Lower main bearing for the hollow mast of a toy with two rotors. It guides the mast and also stops the rotors from lifting it out of the frame.

Datum: underside of the frame's plate, on the mast's axis.

- Frame: bore 3.45 mm, 3 mm deep from the datum upward, with a 0.2 mm chamfer.
- Mast: stainless tube, 2.4 ±0.014 mm, at up to 3,500 rpm, greased.
- Gear on the mast: flat plastic hub end, 4.2 mm across, 0.5 mm below the datum. It is pulled upward with up to 0.29 N and needs about 0.1 mm of end play.
- Side load in a fall: about 22 N.

300,000 are needed a year.

The part has to carry a side load, and also a thrust with only half a millimetre of height under the plate, so one flanged bush does both. Free-cutting brass C360 runs well on greased steel and turns quickly from bar.

The body is 3.5 mm across and 3 mm long, 0.05 mm tight in the frame, with a 0.2 mm chamfer to start the press. The bore is 2.45 mm, a 0.05 mm clearance on the tube. With the flange it is 3.4 mm long, so 22 N gives 22 / (2.4 x 3.4) = 2.7 MPa.

The flange is 0.4 mm thick, which leaves the 0.1 mm of end play. At 4.6 mm it covers the whole of the gear's hub end, and 0.29 N on that ring is next to nothing. The lift also pushes the flange against the frame, so it can't work the press fit loose.

The part in CadQuery (millimetres):

```python
"""Neck bush."""

import cadquery as cq

LEAD_IN = 0.2
TUBE_D = 2.4
NECK_BUSH = dict(bore=TUBE_D + 0.05, d=3.5, long=3, flange_d=4.6)
BUSH_FLANGE = 0.4


def flanged_bush(bore, d, long, flange_d):
    """The flange lies under z = 0 and is the gears' thrust face."""
    flange = cq.Workplane("XY").circle(flange_d / 2).extrude(-BUSH_FLANGE)
    return (
        cq.Workplane("XY")
        .circle(d / 2)
        .extrude(long)
        .faces(">Z")
        .edges()
        .chamfer(LEAD_IN)
        .union(flange)
        .faces(">Z")
        .workplane(origin=(0, 0, 0))
        .hole(bore)
    )


result = flanged_bush(**NECK_BUSH)
```
